The collet closer of an indexing fixture turns a sliding sleeve's motion into draw by pressing 12 balls of 7.94 mm inward, and this part carries the balls and joins the closer to the spindle. Measured from the body's front face, it screws on an M42 x 1.5 tail that ends at 93 mm, behind a retaining collar that ends at 80 mm; the balls lie at 100.5 mm, their centres moving in by 1.5 mm to a radius of 22.03 mm; behind them slides a 45.6 mm thrust ring, through the middle runs a 34.9 mm draw tube, and an M48 x 1 stop ring, 7 mm deep, seats at 123.5 mm. The sleeve, 52 mm inside, slides on the outside and when clamped leaves everything in front of 93.4 mm bare. Clamping pushes the balls forward with 5 kN in all; 1,000 a year.

Each ball presses forward on its pocket with 5,000 / 12 = 417 N while it slides, and the sleeve rubs on the outside. So the cage is turned from 16MnCr5, case-hardened, and ground to 51.96 mm for the sleeve.

The inside changes at the middle of the balls. Behind them a 46 mm chamber gives the thrust ring room. In front the bore is only 35.2 mm, so the wall reaches further in than the ball and backs it fully. With 46 mm all through, the wall would begin at 23 mm radius, outside the ball's centre at 22.03, and the ball could slip forward.

The 8.03 mm pockets leave the balls 0.09 mm. The 35.2 mm bore also guides the draw tube.

The cage seats on the spindle's end at 93 mm, which takes the 5 kN directly. Its front stays 0.5 mm off the retaining collar, whose setting it must not disturb. Two holes, 5 mm wide and 2.5 mm deep, at 88 mm take a pin spanner when the sleeve is back.

CAD program (build123d, mm):

```python
"""Ball cage."""

from math import radians, tan
from build123d import *

PLAY = 0.04
RELIEF_W = 2.65
TAIL_D = 42
TAIL = 93
RETAINER_REAR = 80
BALLS = 12
BALL_HOLE_D = 8.03
BALL_AT = 100.5
CAGE_D, CAGE_FRONT, CAGE_REAR, CAGE_GUIDE_D, CAGE_CHAMBER_D = 52, RETAINER_REAR + 0.5, 123.5, 35.2, 46
CAGE_THREAD_END = TAIL - RELIEF_W  # the cage seats on the spindle's end, clear of the retaining collar
HOOK_D, HOOK_DEEP, HOOK_AT = 5, 2.5, 88  # for a pin hook spanner, DIN 1810 B
STOP_THREAD_D = 48
STOP_SPIGOT = 7
BASE = (Align.CENTER, Align.CENTER, Align.MIN)


def outline(*corners):
    """A face through the corners (x, y), or (x, y, radius) where one is rounded."""
    with BuildSketch() as sketch:
        Polygon(*[c[:2] for c in corners], align=None)
        for x, y, radius in (c for c in corners if len(c) == 3):
            fillet(sketch.vertices().sort_by_distance((x, y, 0))[0], radius)
    return sketch.face()


def section(*corners):
    """The half section of a turned piece, from (diameter, station) corners."""
    return Plane.XZ * outline(*[(c[0] / 2, *c[1:]) for c in corners])


def blind_hole(d, depth, tap=0, tap_depth=0):
    """The solid to cut away for a hole that goes down from z = 0 and ends in the drill's point."""
    mouth = [(tap, 0), (tap, -tap_depth), (d, -tap_depth)] if tap else [(d, 0)]
    return Solid.revolve(section((0, 0), *mouth, (d, -depth), (0, -depth - d / 2 / tan(radians(70)))), 360, Axis.Z)


def radial(station, angle, radius=0):
    """A place at that radius from the spindle's axis, with its z pointing outward."""
    return Pos(0, 0, station) * Rot(0, 0, angle) * Pos(radius, 0, 0) * Rot(0, 90, 0)


d, relief, thread_start = CAGE_D - PLAY, TAIL_D + 0.6, CAGE_REAR - STOP_SPIGOT - 1
with BuildPart() as cage:
    revolve(section((TAIL_D, CAGE_FRONT), (d, CAGE_FRONT), (d, CAGE_REAR - 0.5), (d - 1, CAGE_REAR), (STOP_THREAD_D, CAGE_REAR), (STOP_THREAD_D, thread_start),
                    (STOP_THREAD_D + 0.4, thread_start), (STOP_THREAD_D + 0.4, thread_start - 2), (CAGE_CHAMBER_D, thread_start - 2), (CAGE_CHAMBER_D, BALL_AT), (CAGE_GUIDE_D, BALL_AT),
                    (CAGE_GUIDE_D, TAIL), (relief, TAIL), (relief, CAGE_THREAD_END), (TAIL_D, CAGE_THREAD_END)), Axis.Z)
    with Locations(*[radial(BALL_AT, 360 * k / BALLS, 12) for k in range(BALLS)]):
        Cylinder(BALL_HOLE_D / 2, CAGE_D, align=BASE, mode=Mode.SUBTRACT)
    with Locations(*[radial(HOOK_AT, angle, CAGE_D / 2) for angle in (0, 180)]):
        add(blind_hole(HOOK_D, HOOK_DEEP), mode=Mode.SUBTRACT)

result = cage.part
```
